Keep paste off the rails: that is the whole job of this cover, on the front of a dispenser's beam.

Work from the front faces of the two uprights and the beam's mid-height.
- The uprights are 15 mm wide and 494 mm apart. Each is tapped M3 on its centre line, 43 mm above and below mid-height.
- Behind: carriage plates run 2 mm behind the uprights' front faces. Each carries a 10 mm buffer at mid-height, which stands 1 mm proud of the plate toward the cover.
- In front: the heads' bodies run 4 mm ahead of those faces. They have grooves 1 mm deep and 8 mm high in line with the tapped holes.
- Above and below: the carriages reach round the cover 62 mm from mid-height.

Nothing can support it between the uprights. It is wiped with alcohol, and it is the most visible face of the machine. 100 a year.

Everything moves close by, so the cover has to be flat and thin. I laser cut it from 2 mm 5052-H32 sheet and powder coat it. No bends are possible, since the carriages pass round both long edges.

It measures 524 × 122 mm: flush with the uprights' outer sides, and 1 mm clear of the carriages above and below. Four 3.4 mm holes take M3 button screws.

Thickness is a compromise. At 2 mm there are 2 mm free in front and 2 mm behind, or 1 mm at the buffers, and the 1.65 mm screw heads pass the grooves by 1.35 mm. At 3 mm that last gap would shrink to 0.35 mm.

The price is a soft middle. With I = 122 × 2³ / 12 = 81 mm⁴ over a 509 mm span, a push of about 2 N bends it 1 mm, onto a carriage's buffer, and about 4 N bends it 2 mm, onto a carriage plate. It should be wiped with the machine stopped.

The model, in build123d:

```python
"""Beam cover.

x = 0 is midway between the uprights, their front faces lie on y = 140 with +y to the back, and the beam's mid-height is z = 311.
"""

import itertools
from build123d import *

RIGHT = (1, 0, 0)
BACK = (0, 1, 0)
FRONT = (0, -1, 0)
UP = (0, 0, 1)


def both(half, middle=0):
    return middle - half, middle + half


def grid(x, y, z):
    """Every point that these coordinates give; each is one value or several."""
    return list(itertools.product(*(c if isinstance(c, (tuple, list)) else (c,) for c in (x, y, z))))


CLEARANCE = {2: 2.4, 3: 3.4, 4: 4.5, 5: 5.5}
SPAN = 494
UPRIGHT_T = 15
UPRIGHT_Y = (140, 234)
BEAM_Z, BEAM_H, BEAM_COVER_T = 311, 122, 2
BEAM_TOP, BEAM_BOTTOM = BEAM_Z + BEAM_H / 2, BEAM_Z - BEAM_H / 2
BEAM_COVER_SCREWS = grid(both((SPAN + UPRIGHT_T) / 2), UPRIGHT_Y[0] - BEAM_COVER_T, both(43, BEAM_Z))
SKETCH_PLANES = {"x": lambda at: Plane.YZ.offset(at), "y": lambda at: Plane.XZ.offset(-at), "z": lambda at: Plane.XY.offset(at)}
FROM_FACE = (Align.CENTER, Align.CENTER, Align.MAX)


def block(x, y, z, r=0, axis="z", mode=Mode.ADD):
    """A box between limits, with its edges along one axis rounded."""
    span, u, v = dict(x=(x, y, z), y=(y, x, z), z=(z, x, y))[axis]
    pad(axis, span, [(sum(u) / 2, sum(v) / 2)], abs(u[1] - u[0]), abs(v[1] - v[0]), r, mode)


def pad(axis, span, centres, w, h, r=0, mode=Mode.ADD):
    """A pattern of rounded rectangles, or slots, extruded over span."""
    with BuildSketch(SKETCH_PLANES[axis](min(span))) as sketch:
        with Locations(*centres):
            if r >= min(w, h) / 2:
                SlotOverall(max(w, h), min(w, h), rotation=90 * (h > w))
            elif r:
                RectangleRounded(w, h, r)
            else:
                Rectangle(w, h)
    extrude(sketch.sketch, abs(span[1] - span[0]), dir=dict(x=RIGHT, y=BACK, z=UP)[axis], mode=mode)


def on_face(points, way):
    return Locations(*(Plane(p, z_dir=way) for p in points))


def hole(points, way, d, depth, mouth=0):
    with on_face(points, way):
        Cylinder(d / 2, depth, align=FROM_FACE, mode=Mode.SUBTRACT)
        if mouth:
            Cone(d / 2, mouth / 2, (mouth - d) / 2, align=FROM_FACE, mode=Mode.SUBTRACT)


with BuildPart() as part:
    block(both(SPAN / 2 + UPRIGHT_T), (UPRIGHT_Y[0] - BEAM_COVER_T, UPRIGHT_Y[0]), (BEAM_BOTTOM, BEAM_TOP), 1, "y")
    hole(BEAM_COVER_SCREWS, FRONT, CLEARANCE[3], BEAM_COVER_T)

result = part.part
```
